- One of the two walls that carry the sloping floor of a magazine for brass lock bodies and keep the rows in line.
- Datum: top of the steel base plate z = 0; front of the magazine y = 0.
- Base plate: flat, reaches to y = 556.
- Levelling foot: its M16 stud stands 12 out of the base plate at y = 523, in line with one of the two walls.
- Floor: 3 mm sheet, 470 wide between the walls. Its top is at z = 201 in front and rises at 20° to z = 400 at y = 548.
- Gate: 3 mm sheet across the front, from z = 243 to 302.
- Load: up to 364 locks of 0.3 kg, half on each wall.
- Filling edge at the rear: no higher than z = 500. Hands pass over it constantly.
- 24 a year, two to a machine.

Half the locks weigh 364 × 0.3 / 2 = 55 kg, or 540 N. Along a foot 498 mm long and 3 mm thick that is 0.4 MPa, so strength decides nothing. The wall is 3 mm DC01, like the floor and gate that are welded to it. It is a flat laser-cut blank, powder coated.

The upper edge runs straight from z = 302 in front, level with the gate's top, to 407 at the rear. It stands 101 above the floor in front and only 7 at the rear. Rows can be slid in there over a low edge, and 7 mm still keeps them in line.

The lower edge stands on the base plate and is welded to it. Its rear corner is cut off, 50 by 60, to clear the levelling foot's stud: where the stud begins, at y = 515, the cut is 20 high and the stud 12.

All outer edges are broken 0.3 mm, because hands run along them at every refill. That alone would leave the upper rear corner a sharp point of 79° just where the hands pass, so it is rounded to a radius of 5. The round takes up the last 6 mm of the upper edge and ends 1 above the floor.

CAD program (build123d, mm):

```python
"""Magazine side, in the machine's coordinates: the base plate's top lies at z = 143, the magazine's front at y = 3152."""

import math
from build123d import *

EDGE_BREAK = 0.3  # on cut edges that a hand meets
FRAME_Z = 128
BASE_T = 15
BASE_TOP = FRAME_Z + BASE_T
ROW_FLOOR = 343
MAGAZINE_Y = (3152, 3700)
MAGAZINE_SLOPE = 20
MAGAZINE_T = 3
GATE_Z = (386, 445)


def plate(outline, thickness, plane=Plane.XY, radius=0, mode=Mode.ADD):
    with BuildSketch(plane) as shape:
        Polygon(*outline, align=None)
        if radius:
            fillet(shape.vertices(), radius)
    extrude(shape.sketch, thickness, dir=plane.z_dir, mode=mode)


def break_edges(across=Axis.Z, sides=(0, -1)):
    """Every edge of those faces of a flat blank."""
    chamfer([edge for side in sides for edge in faces().sort_by(across)[side].edges()], EDGE_BREAK)


def magazine_rise():
    return (MAGAZINE_Y[1] - MAGAZINE_Y[0]) * math.tan(math.radians(MAGAZINE_SLOPE))


front, back = MAGAZINE_Y
with BuildPart() as side:
    plate([(front, BASE_TOP), (back - 50, BASE_TOP), (back, BASE_TOP + 60), (back, ROW_FLOOR + magazine_rise() + 8), (front, GATE_Z[1])], MAGAZINE_T, Plane.YZ)
    fillet(side.edges().filter_by(Axis.X).group_by(Axis.Z)[-1], 5)  # the upper rear corner, where hands pass
    break_edges(Axis.X)

result = side.part
```
